An encoder on the tail of a servo motor needs a watertight cover that also carries the feedback connector.

From the cover's joint face and the shaft axis:
- The encoder is 48 mm across and ends at 34 mm, its plug at 40. Its three mounting ears reach out to radius 34 at 3.5 mm, and their screws to radius 33.5 up to 7.2 mm. Behind it a 4.5 mm lead loops out to radius 30.
- The shield in front has a 70 mm pilot, standing 1.7 mm into the cover, and M4 threads at (−34, ±34) and (35, ±30). Metal washers there set the gasket's gap.
- Connector on −X: flange 39 mm square, M3 screws 31 apart both ways, centre at 25.2. Its back is 26 mm across and reaches in to 43 mm from the axis.
- Length at most 66 mm; connector face at most 60 mm from the axis.
- IP65, coolant spray.
- 20,000 a year.

A deep cup with a side opening suits die casting in A380: one core draws out of the joint face and a single slide forms the connector's hole. The connector's neck and its lead channel both run down to the joint face, because otherwise they would need more slides.

The cover is 49.2 mm long, 74 mm across at the closed end, with walls of about 3.4 mm and an end of 3 mm. That leaves room for the lead's loop behind the plug. The cavity tapers 1.4 degrees a side to release the core.

The connector's face is milled 50 mm from the axis and has four blind M3 threads. A bored ring, 0.1 mm over the pilot and 3 mm deep, centres the cover. The base is 5 mm thick under the M4 screws. Three sides carry drafted fins, 1.8 mm thick at their rear ends.

CAD program (build123d, mm):

```python
"""Encoder cover."""

import functools
import math
from build123d import *

FLANGE_T = 14.5
HOUSING_L = 87.5
SHIELD_T = 11
BODY_L = 163
SHIELD_AT = FLANGE_T + HOUSING_L
STOCK = 0.5  # on the faces of die castings that are machined
DRAFT_OUT = 1.25
ROOT_R = 1.2  # inside corners of die castings
GASKET_GAP = 0.8
PITCH = {3: 0.5, 4: 0.7, 5: 0.8, 6: 1}
CLEARANCE = {3: 3.4, 4: 4.5, 5: 5.5}
DRILL_POINT = 140
SEAT_D = 70
COVER_AT = SHIELD_AT + SHIELD_T + GASKET_GAP
COVER_L = BODY_L - COVER_AT
COVER_D, COVER_WALL, COVER_EDGE_R = 74, 3, 1.5  # at the closed end
COVER_BASE, COVER_BASE_T, COVER_BASE_R = 84, 5, 8
COVER_FIN_T, COVER_FIN_PITCH, COVER_FIN_END_AT = 1.8, 5.5, 150
COVER_FIN_FLOOR, COVER_FIN_DRAFT = 34, 0.9
COVER_FINS = {0: 7, 90: 11, 270: 11}  # side: count
COVER_M = 4
COVER_SCREWS = [(x, side * y) for x, y in [(-34, 34), (35, 30)] for side in (1, -1)]  # the far pair is closer, so cover and gasket fit one way only
COVER_PILOT_PLAY, COVER_PILOT_L = 0.1, 3
NECK_W, NECK_OUT, NECK_AT, NECK_R = 39.5, 50, 139, 3  # the pedestal of the feedback receptacle
NECK_CHANNEL_W, NECK_WALL = 23, 4
NECK_TOP = NECK_AT - COVER_AT + NECK_W / 2
SOCKET_HOLES = 31
SOCKET_CUTOUT = 28
SEMS_M = 3
SEMS_TAP = 6.5
SEMS_DRILL = 8.5
DOWN = (Align.CENTER, Align.CENTER, Align.MAX)


def tan(degrees):
    return math.tan(math.radians(degrees))


def turned(x, y, degrees):
    c, s = math.cos(math.radians(degrees)), math.sin(math.radians(degrees))
    return x * c - y * s, x * s + y * c


def rounded_outline(points):
    """A face through corners (x, y), or (x, y, radius) where they are rounded."""
    with BuildSketch() as outline:
        with BuildLine():
            Polyline(*[p[:2] for p in points], close=True)
        make_face()
        for x, y, radius in (p for p in points if len(p) == 3):
            fillet(outline.vertices().sort_by_distance((x, y, 0))[0], radius)
    return outline.sketch


def half_section(points):
    """The section through (radius, z) that is revolved about Z."""
    return Plane.XZ * rounded_outline(points)


def cored(face, depth, draft, root=ROOT_R):
    """The room that a die's core takes up, along the face's normal: drafted walls and a round root."""
    with BuildPart() as room:
        extrude(face, depth, taper=draft)
        fillet(room.faces().sort_by(Axis(face.center(), face.normal_at()))[-1].edges(), root)
    return room.part


def tapped(size, thread, drill):
    """A blind tapped hole from z = 0 down: the thread at its major diameter, then the tap drill and its point."""
    core = (size - PITCH[size]) / 2
    with BuildPart() as hole:
        revolve(half_section([(0, 0), (size / 2, 0), (size / 2, -thread), (core, -thread), (core, -drill), (0, -drill - core / tan(DRILL_POINT / 2))]), Axis.Z)
    return hole.part


def neck_plane(out=NECK_OUT):
    """The face of the cover's pedestal, looking outward, with its x to the rear."""
    return Plane(origin=(-out, 0, NECK_AT - COVER_AT), x_dir=(0, 0, 1), z_dir=(-1, 0, 0))


def cover_room():
    """The room for the encoder, with the channel for its lead."""
    mouth, floor = SEAT_D / 2 - 0.3, COVER_L - COVER_WALL
    with BuildPart() as room:
        revolve(half_section([(0, -STOCK), (mouth, -STOCK), (mouth - floor * tan(1.4), floor, 2), (0, floor)]), Axis.Z)
        with BuildSketch(Plane.XY.offset(-STOCK), mode=Mode.PRIVATE) as channel:
            with Locations((-NECK_OUT + NECK_WALL, 0)):
                RectangleRounded(NECK_OUT / 2, NECK_CHANNEL_W + 2, 4, align=(Align.MIN, Align.CENTER))
        add(cored(channel.sketch.face(), NECK_TOP - NECK_WALL + STOCK, 1.5))
    return room.part


def cover_cutout():
    with BuildPart() as cutout:
        with Locations(neck_plane(NECK_OUT + STOCK)):
            Cone(SOCKET_CUTOUT / 2 - 0.5, SOCKET_CUTOUT / 2, 8, align=DOWN)
    return cutout.part


@functools.cache
def cover_casting():
    end, fin_top, lean = COVER_D / 2, COVER_FIN_END_AT - COVER_AT, tan(DRAFT_OUT)
    with BuildPart() as casting:
        revolve(half_section([(0, -STOCK), (end + COVER_L * lean, -STOCK), (end, COVER_L, COVER_EDGE_R), (0, COVER_L)]), Axis.Z)
        with BuildSketch(Plane.XY.offset(-STOCK)):
            RectangleRounded(COVER_BASE + 2, COVER_BASE + 2, COVER_BASE_R)
        extrude(amount=COVER_BASE_T + STOCK, taper=2 * DRAFT_OUT)
        grow = (fin_top + STOCK) * tan(COVER_FIN_DRAFT)
        with BuildSketch(Plane.XY.offset(-STOCK)):
            for side, count in COVER_FINS.items():
                with Locations(Rot(0, 0, side)):
                    with Locations(*[(COVER_BASE / 2 + grow, (k - (count - 1) / 2) * COVER_FIN_PITCH) for k in range(count)]):
                        Rectangle(COVER_BASE / 4, COVER_FIN_T + 2 * grow, align=(Align.MAX, Align.CENTER))
        extrude(amount=fin_top + STOCK, taper=COVER_FIN_DRAFT)
        with BuildSketch(Plane.XY.offset(-STOCK)):  # the outer gaps between the fins are kept shallow
            for side in (90, 270):
                with Locations(Location((*turned(COVER_FIN_FLOOR + grow, 0, side), 0), side)):
                    Rectangle(COVER_BASE / 6, (COVER_FINS[side] - 1) * COVER_FIN_PITCH + 2 * grow, align=(Align.MAX, Align.CENTER))
        extrude(amount=fin_top + STOCK, taper=COVER_FIN_DRAFT)
        # the pedestal, drawn down to the joint face
        foot, crown = NECK_W / 2 + NECK_TOP * lean, NECK_W / 2
        extrude(Plane.YZ.offset(-NECK_OUT - STOCK) * rounded_outline([(-foot, -STOCK), (foot, -STOCK), (crown, NECK_TOP, NECK_R), (-crown, NECK_TOP, NECK_R)]), NECK_OUT / 2, dir=(1, 0, 0))
        add([cover_room(), cover_cutout()], mode=Mode.SUBTRACT)
    return casting.part


pilot = (SEAT_D + COVER_PILOT_PLAY) / 2
with BuildPart() as cover:
    add(cover_casting())
    split(bisect_by=Plane.XY)
    split(bisect_by=neck_plane(), keep=Keep.BOTTOM)
    revolve(half_section([(0, 0), (pilot + 0.3, 0), (pilot, 0.3), (pilot, COVER_PILOT_L), (0, COVER_PILOT_L)]), Axis.Z, mode=Mode.SUBTRACT)
    with Locations(*[(x, y, COVER_BASE_T) for x, y in COVER_SCREWS]):
        Hole(CLEARANCE[COVER_M] / 2, 2 * COVER_BASE_T)
    with Locations(neck_plane()):
        with GridLocations(SOCKET_HOLES, SOCKET_HOLES, 2, 2):
            add(tapped(SEMS_M, SEMS_TAP, SEMS_DRILL), mode=Mode.SUBTRACT)

result = cover.part
```
